- Wipes dust off a rail and keeps grease inside a small linear carriage. One is fitted at each end.
- Datum: x outward from the end cap's face, y from the rail's middle, z from the bed.
- Rail: 9 x 6.5 mm, its long edges chamfered 0.3 mm. Each side has a ball groove of about 0.8 mm radius round y ±4.75, z 4.2, and in it a slot 0.7 mm wide that reaches y ±3.35.
- A U-shaped steel core, 0.46 mm thick, is bonded in, flush with the cap. It stands 1.15 mm from the rail's sides and top, and closer only round the screws.
- Screw heads, 2.8 mm across and 0.85 mm high, bear on the core at y ±6.4, z 7.1.
- The carriage body behind is 20 mm wide, from z 2 to 10; stay within it.
- Drag: 0.15 N a seal at most.
- Oil, grease, 0 to 60 °C. 400,000 yearly.

Oil and grease point to NBR, pressed and cured onto the steel core, which also keeps the rubber from shrinking.

Low drag needs a thin lip. It tapers from 0.35 to 0.25 mm, leans outward and overlaps the rail by 0.05 mm, so it wipes with its edge. A groove 0.6 mm deep behind it leaves it free to bend. I estimate 0.1 N, to be tested.

A tongue 0.4 mm thick follows each ball groove. In the narrow slot it stays 0.1 mm clear, since contact there would add drag.

The seal is 1.3 mm thick, which brings the screw heads level with it to 0.01 mm, in 3 mm recesses that go down to the core; no rubber is clamped under them. Away from the lip, the opening stands 0.3 mm off the rail. The outline is 19.8 mm wide, from z 2.3 to 9, inside the body's, with its outer edges rounded.

The model, in CadQuery:

```python
"""End seal."""

import cadquery as cq

RAIL_W = 9
RAIL_H = 6.5
RELIEF_W, RELIEF_Y = 0.7, 3.35  # slot in the rail's ball groove
BALL_D = 1.588  # 1/16 inch
RACE_Y, RACE_Z = 4.75, 4.2  # centre of the loaded balls
SCREW_Y = 6.4
SCREW_Z = 7.1
END_BOTTOM = 2.3
END_TOP = 9
SEAL_W, SEAL_T, SEAL_CORNER, SEAL_EDGE_R, HEAD_RECESS_D = 19.8, 1.3, 0.7, 0.25, 3
LIP_RECESS, LIP_RECESS_DEPTH = 1.2, 0.6
LIP_ROOT, LIP_TIP = 0.55, 0.2  # the lip's back, from the rail
LIP_GAP, LIP_L, LIP_R = 0.3, 0.85, 0.4  # its underside slopes down to the rail
LIP_SQUEEZE = 0.05  # the lip bends by this much, and wipes with its edge
TONGUE_T, TONGUE_BACK_R, TONGUE_GAP = 0.4, 0.7, 0.1  # wipes the raceway, and runs clear in the relief slot
CORE_T, CORE_RIM, CORE_GAP, CORE_R = 0.46, 0.65, 1.15, 0.4
EYE_R, EAR_W, EAR_H = 1.4, 2, 0.3  # more steel round each screw hole


def both_sides(y, z):
    return [(y, z), (-y, z)]


def across(x):
    """The workplane across the rail, at x."""
    return cq.Workplane("YZ", origin=(x, 0, 0))


def rounded_rect(width, height, corner, bottom=0):
    return (
        cq.Sketch()
        .push([(0, bottom + height / 2)])
        .rect(width, height)
        .reset()
        .vertices()
        .fillet(corner)
    )


def rail_room(gap, corner, x=0):
    """The opening that straddles the rail."""
    room = rounded_rect(RAIL_W + 2 * gap, RAIL_H + gap, corner)
    return room.moved(cq.Location(cq.Vector(0, 0, x)))


def relief_slots(gap=0):
    return (
        across(SEAL_T)
        .pushPoints(both_sides(RACE_Y, RACE_Z))
        .slot2D(2 * (RACE_Y - RELIEF_Y - gap), RELIEF_W - 2 * gap)
    )


def core_corners():
    """A U that stands back from the lip, with an eye round each screw."""
    inner, outer, low, high = RAIL_W / 2 + CORE_GAP, SEAL_W / 2 - CORE_RIM, END_BOTTOM + CORE_RIM, END_TOP - CORE_RIM
    eye, under = SCREW_Y - EYE_R, SCREW_Z - EYE_R
    half = [(eye, RAIL_H + CORE_GAP), (eye, under + inner - eye), (inner, under), (inner, low), (outer, low), (outer, high),
            (SCREW_Y + EAR_W / 2 + EAR_H, high), (SCREW_Y + EAR_W / 2, high + EAR_H),
            (SCREW_Y - EAR_W / 2, high + EAR_H), (SCREW_Y - EAR_W / 2 - EAR_H, high)]
    return half + [(-y, z) for y, z in reversed(half)]


def core_outline():
    corners = core_corners()
    return cq.Sketch().polygon(corners + corners[:1]).vertices().fillet(CORE_R)


def seal_opening():
    """Narrows toward the lip's edge."""
    return (
        across(0)
        .placeSketch(
            rail_room(LIP_GAP, LIP_R),
            rail_room(LIP_GAP, LIP_R, SEAL_T - LIP_L),
            rail_room(-LIP_SQUEEZE, LIP_R, SEAL_T),
        )
        .loft(ruled=True)
    )


def lip_recess():
    """The groove behind the lip, which leaves it free to bend."""
    lip = (
        across(0)
        .placeSketch(
            rail_room(LIP_ROOT, LIP_ROOT + LIP_R, SEAL_T - LIP_RECESS_DEPTH),
            rail_room(LIP_TIP, LIP_TIP + LIP_R, SEAL_T),
        )
        .loft(ruled=True)
    )
    return (
        across(SEAL_T)
        .placeSketch(rail_room(LIP_RECESS, SEAL_CORNER))
        .extrude(-LIP_RECESS_DEPTH)
        .cut(lip)
    )


seal = (
    across(0)
    .placeSketch(rounded_rect(SEAL_W, END_TOP - END_BOTTOM, SEAL_CORNER, END_BOTTOM))
    .extrude(SEAL_T)
    .faces(">X")
    .edges()
    .fillet(SEAL_EDGE_R)
    .cut(seal_opening())
)

# The lip carries a tongue into each raceway
cone = cq.Solid.makeCone(TONGUE_BACK_R, BALL_D / 2 + LIP_SQUEEZE, TONGUE_T)
tongues = (
    across(SEAL_T - TONGUE_T)
    .pushPoints(both_sides(RACE_Y, RACE_Z))
    .eachpoint(lambda loc: cone.moved(loc), useLocalCoordinates=True)
)
seal = (
    seal.union(tongues)
    .union(relief_slots(TONGUE_GAP).extrude(-TONGUE_T))
    .cut(lip_recess())
)

core = across(0).placeSketch(core_outline()).extrude(CORE_T)
head_recesses = (
    across(CORE_T)
    .pushPoints(both_sides(SCREW_Y, SCREW_Z))
    .circle(HEAD_RECESS_D / 2)
    .extrude(SEAL_T)
)

result = seal.cut(core).cut(head_recesses)
```
